Three separate single-pole housings stand side by side to make one fuse holder. This part joins two neighbours, with three of them at each joint. The housings are already closed, so they can only be pushed together, and they stay joined for good.

Work from the plane where the two housings touch; both sides are alike. Each has a recess 8 x 2.8 mm and 0.8 mm deep, and in its middle a slot 5 x 2 mm that ends 6.5 mm from the plane. Behind the slot is a free space 6.7 mm wide, 2 mm high and 2.5 mm deep. It opens into the chamber with the 690 V contacts, so the part must insulate and must not feed a flame.

Only the middle pole latches to the rail. A 120 N pull on an outer pole's grip can therefore cross the joint, up to 60 N of it on one connector, from any side. A gap of up to 0.3 mm between poles is acceptable. Plan for 240,000 a year.

Closed housings that can only be pushed together call for a snap from both sides. The connector is a flat web with two barbed prongs pointing into each pole.

The web is 7.6 mm long and 1.4 mm thick, and it hides in the two recesses, which together are 1.6 mm deep, so the housings can still touch. A load across the connector's thickness falls on two prongs: 60 / (2 × 0.9 × 1.8) = 19 MPa in shear. Bending is worse, as the web is loose in the recesses. With the poles 0.3 mm apart, the slots support the prongs only from 0.95 mm off the connector's middle: 6 × 60 × 0.95 / (2 × 0.9 × 1.8²) = 59 MPa. Dry nylon stands that, but moist nylon yields at about 45 MPa, so the prongs can stay bent after the full 60 N. The web must therefore grow from 1.8 to 2.6 mm in that direction, to bear in the 2.8 mm recesses itself. The load then acts about 0.43 mm off the middle, and the prongs see at most 6 × 60 × 0.43 / (2 × 0.9 × 1.8²) = 27 MPa. Whether they hold is to be tested, with moist connectors.

Each barb hooks 0.55 mm sideways over the slot's edge. To get through, its 0.9 mm prong bends in by that much over about 6 mm, a strain of 1.5 × 0.9 × 0.55 / 6² = 2%. Unfilled nylon takes that once without harm. The barbs' backs are square, so they don't slip out. They sit 0.15 mm beyond the slot, to be sure of springing open.

The nylon is flame-retardant. The outline is the same through the full 1.8 mm thickness, so a plain two-part injection mould makes it, without slides. The wider web only steps out on both faces, so it needs none either.

CAD program (build123d, mm):

```python
"""Pole connector. A web between two poles, with two barbed prongs into each."""

from build123d import *

PLAY = 0.2
SLOT, SLOT_RECESS, RECESS_DEEP, SLOT_DEEP = (5, 2), (8, 2.8), 0.8, 6.5
BARB = 0.6
BARB_PLAY = 0.15


def outline(points, mode=Mode.ADD):
    """Adds a polygon to the sketch; a third number rounds that corner."""
    with BuildSketch() as shape:
        Polygon(*[p[:2] for p in points], align=None)
        for *corner, radius in (p for p in points if len(p) == 3):
            fillet(shape.vertices().sort_by_distance(corner)[0], radius)
    return add(shape.sketch, mode=mode)


def bar(x0, x1, y0, y1, mode=Mode.ADD):
    return outline([(x0, y0), (x1, y0), (x1, y1), (x0, y1)], mode)


edge, web, catch = SLOT[0] / 2 - 0.05, RECESS_DEEP - 0.1, SLOT_DEEP + BARB_PLAY
with BuildPart() as connector:
    with BuildSketch():
        bar(0, web, 0, SLOT_RECESS[0] / 2 - PLAY)
        outline([(0, edge - 0.9), (catch + 1.8, edge - 0.9), (catch + 1.8, edge - PLAY), (catch + 0.3, edge + BARB),
                 (catch, edge + BARB), (catch, edge), (0, edge)])
        mirror(about=Plane.YZ)
        mirror(about=Plane.XZ)
    extrude(amount=(SLOT[1] - PLAY) / 2, both=True)

result = connector.part
```
